A powered exoskeleton hangs empty from a hoist. This part joins the tops of its two upright back plates and carries the lifting eye.

Datum: the part's underside is z = 0, the middle between the plates is y = 0, and the suit's centre line is x = 0.

- The plates' inner faces are at y = ±61. Each is 5 mm thick and has two countersunk holes for M6 × 16 screws at x = ±20, z = 9.
- Lifting eye: M10, shank 17 mm long, collar 25 mm across, upright at x = 0, y = −26.
- A shell lies over the part with its outer face at z = 22. It has an opening round the eye, from x = −40 to 40 and from y = −44 to 110, and the eye's collar must sit clear above it.
- Load: a suit of up to 85 kg, 834 N straight up.
- Indoors, some oil and dust.
- Low mass matters.
- Five a year.

The part is a short beam with a raised seat for the eye. I mill it from 7075: five a year justify no tooling, and the threads need solid metal.

The beam is 58 × 122 × 18 mm. The M6 threads run 13 mm deep into its ends, at mid-height. A 28 mm boss rises to 34 mm, so the 25 mm collar sits 12 mm above the shell. The M10 thread is 19 mm deep, which lets the 17 mm shank seat fully.

A 44 × 50 mm window behind the boss saves about 108 g and leaves two rails, each 7 mm wide. At the window's front edge the moment is 834 N × 35/122 × 67 mm = 16 N·m, and the rails see 21 MPa, far below what the alloy bears. The metal under the boss stays solid below the eye's hole. The window stops 2 mm short of the drilled holes at the rear end.

CAD program (build123d, mm):

```python
"""Bridge."""

import math
from functools import cache
from build123d import *

def sin(degrees):
    return math.sin(math.radians(degrees))


def cos(degrees):
    return math.cos(math.radians(degrees))


RIB_HALF = 61
SPINE_HALF = 29
BRIDGE_T = 18
BRIDGE_SCREW_X = 20
EYE_AT = -26
EYE_BOSS = (28, 34)
Y = Vector(0, 1, 0)
Z = Vector(0, 0, 1)
CUT = Mode.SUBTRACT
PITCH = {3: 0.5, 4: 0.7, 5: 0.8, 6: 1, 8: 1.25, 10: 1.5, 12: 1.5, 14: 1.5}


def rounded(before, corner, after):
    """Start, middle and end of the arc in a corner (u, v, radius)."""
    p, r = Vector(corner[:2]), corner[2] if len(corner) > 2 else 0
    if not r:
        return p, None, p
    a, b = (Vector(before[:2]) - p).normalized(), (Vector(after[:2]) - p).normalized()
    half = a.get_angle(b) / 2
    run = r * cos(half) / sin(half)
    return p + a * run, p + (a + b).normalized() * (r / sin(half) - r), p + b * run


def face_of(arcs):
    edges = []
    for (start, middle, end), following in zip(arcs, arcs[1:] + arcs[:1]):
        if middle is not None:
            edges.append(Edge.make_three_point_arc(start, middle, end))
        if (following[0] - end).length > 1e-6:
            edges.append(Edge.make_line(end, following[0]))
    return Face(Wire(edges))


def outline(corners):
    """A sketch through corners (u, v) or (u, v, radius)."""
    return face_of([rounded(corners[k - 1], c, corners[(k + 1) % len(corners)]) for k, c in enumerate(corners)])


def panel(u0, v0, u1, v1, radius=0):
    return outline([(u0, v0, radius), (u1, v0, radius), (u1, v1, radius), (u0, v1, radius)])


def disc(d, u=0, v=0):
    return Pos(u, v) * Face(Wire.make_circle(d / 2))


def upright(sketch, z0, z1, mode=Mode.ADD):
    """Extrudes a plan (x, y) from z0 to z1."""
    extrude(Plane.XY.offset(z0) * sketch, z1 - z0, dir=Z, mode=mode)


def holes(places, way, *steps, lead=0):
    """Stepped holes, each step (diameter, depth), from each place along way."""
    profile, top = [(0, 0)], 0
    for d, depth in steps:
        profile += [(d / 2 + lead, 0), (d / 2, lead)] if lead and not top else [(d / 2, top)]
        profile.append((d / 2, top := depth))
    cutter = Solid.revolve(Plane.XZ * outline([*profile, (0, top)]), 360, Axis.Z)
    add([Plane(place, z_dir=way) * cutter for place in places], mode=CUT)


def tapped(places, way, m, depth, pitch=None, drilled=None):
    """Blind threads, with the tap drill three pitches deeper, or as deep as drilled says."""
    pitch = pitch or PITCH[m]
    holes(places, way, (m, depth), (round(m - pitch + 0.001, 1), drilled or depth + 3 * pitch))


@cache
def make_bridge():
    """Ties the tops of the two plates; its boss lifts the eye clear of the shell."""
    d, height = EYE_BOSS
    with BuildPart() as p:
        upright(panel(-SPINE_HALF, -RIB_HALF, SPINE_HALF, RIB_HALF, 4), 0, BRIDGE_T)
        upright(disc(d, 0, EYE_AT), BRIDGE_T, height)
        upright(panel(-22, -6, 22, 44, 8), 0, BRIDGE_T, CUT)
        for s in (-1, 1):
            tapped([(x, s * RIB_HALF, BRIDGE_T / 2) for x in (-BRIDGE_SCREW_X, BRIDGE_SCREW_X)], Y * -s, 6, 13, drilled=15)
        tapped([(0, EYE_AT, height)], -Z, 10, 19)
    return p.part


result = make_bridge()
```
